Two of these arms hold a sensor crossbar out in front of a cart's deck, so 40 are needed a year. Measured back from the crossbar's rear face, two hanging posts stand at 335 and 465 mm; each post is 60 mm wide and 30 mm deep, and ends in two M8 threads 30 mm apart across the arm. The posts' lower ends lie level with the top of the crossbar, a slotted bar 60 mm wide and 30 mm thick that is joined to the arm's front end. Somebody may lean on the bar with 200 N over one arm. The underside should have nothing that catches on a kerb.

The arm is a 480 mm length of 60 × 30 mm slotted profile in 6063-T6, laid flat. It matches the crossbar's thickness, and its side slots suit ordinary corner brackets. It ends flush with the rear post.

Four 8.2 mm holes take M8 screws from below into the posts. Each has a 14 mm counterbore, 9 mm deep, so the head bears on the solid floor of the slot and not on its thin lips. An 8 mm head then sits 1 mm inside the surface.

The worst section is at the front post: 200 × 365 = 73 N m, as the bar's middle lies 30 mm ahead of the arm. Counting only the 32 mm of lip left beside the counterbores, 2.1 mm thick and 28 mm from the opposite lip, middle to middle, gives about 39 MPa, well within the alloy.

The model, in CadQuery:

```python
"""Outrigger, stood on its front end: z runs back from the crossbar's rear face, and +y is the underside.

HANGERS_Y and CROSSBAR_Y are middles, counted back from the deck's front face.
"""

import cadquery as cq

SLOT, LIP, PROFILE_WALL, CORE = 8, 2.1, 2.2, 6.8
SLOT_SHAPE = (8.25, 4.7, 9)  # half width inside, depth of its upright part, depth
BOLT_HOLE, BOLT_SEAT_D, BOLT_SEAT = 8.2, 14, SLOT_SHAPE[2]  # an M8 screw across a profile bears on the floor of its slot
BAR_W = 60
BAR_T = 30
HANGERS_Y = (185, 315)
CROSSBAR_Y = -180
OUTRIGGER_FRONT = CROSSBAR_Y + BAR_W / 2
OUTRIGGER_L = HANGERS_Y[1] + BAR_T / 2 - OUTRIGGER_FRONT


def mirrored(half):
    """A line that is symmetric about x = 0, from its right half."""
    return [(-x, y) for x, y in half[::-1]] + list(half)


HANGER_CORES = [(s * BAR_T / 2, 0) for s in (1, -1)]
HANGER_BOLTS = [(y - OUTRIGGER_FRONT, x) for x, _ in HANGER_CORES for y in HANGERS_Y]  # along and across the outrigger

half, upright, deep = SLOT_SHAPE
floor = half - (deep - upright)

# A slot on each outer side of each core
slot = (
    cq.Workplane("XY")
    .polyline(mirrored([(floor, -deep), (half, -upright), (half, -LIP), (SLOT / 2, -LIP), (SLOT / 2, 1)]))
    .close()
    .extrude(OUTRIGGER_L)
)
mouths = [(x, s * BAR_T / 2, 90 - 90 * s) for x, _ in HANGER_CORES for s in (1, -1)]
mouths += [(s * BAR_W / 2, 0, -90 * s) for s in (1, -1)]

# The hollow between the cores, walled off from the slots and from the 9 mm diamonds around the cores
side = BAR_T / 2 - half - PROFILE_WALL
top = BAR_T / 2 - PROFILE_WALL
shoulder = BAR_T / 2 - upright - 0.4 * PROFILE_WALL
tip = BAR_T / 2 - 9
corner_x, corner_y = (side + shoulder + tip) / 2, (side + shoulder - tip) / 2
hollow = mirrored([
    (side, -top),
    (side, -shoulder),
    (corner_x, -corner_y),
    (tip, 0),
    (corner_x, corner_y),
    (side, shoulder),
    (side, top),
])

bar = (
    cq.Workplane("XY")
    .rect(BAR_W, BAR_T)
    .extrude(OUTRIGGER_L)
    .edges("|Z")
    .fillet(BAR_T / 10)
)
for x, y, angle in mouths:
    bar = bar.cut(slot.rotate((0, 0, 0), (0, 0, 1), angle).translate((x, y, 0)))
bar = bar.cut(cq.Workplane("XY").polyline(hollow).close().extrude(OUTRIGGER_L))
bar = bar.cut(cq.Workplane("XY").pushPoints(HANGER_CORES).circle(CORE / 2).extrude(OUTRIGGER_L))

result = (
    bar.copyWorkplane(cq.Workplane("ZX", origin=(0, BAR_T / 2, 0)))
    .pushPoints(HANGER_BOLTS)
    .cboreHole(BOLT_HOLE, BOLT_SEAT_D, BOLT_SEAT)
)
```
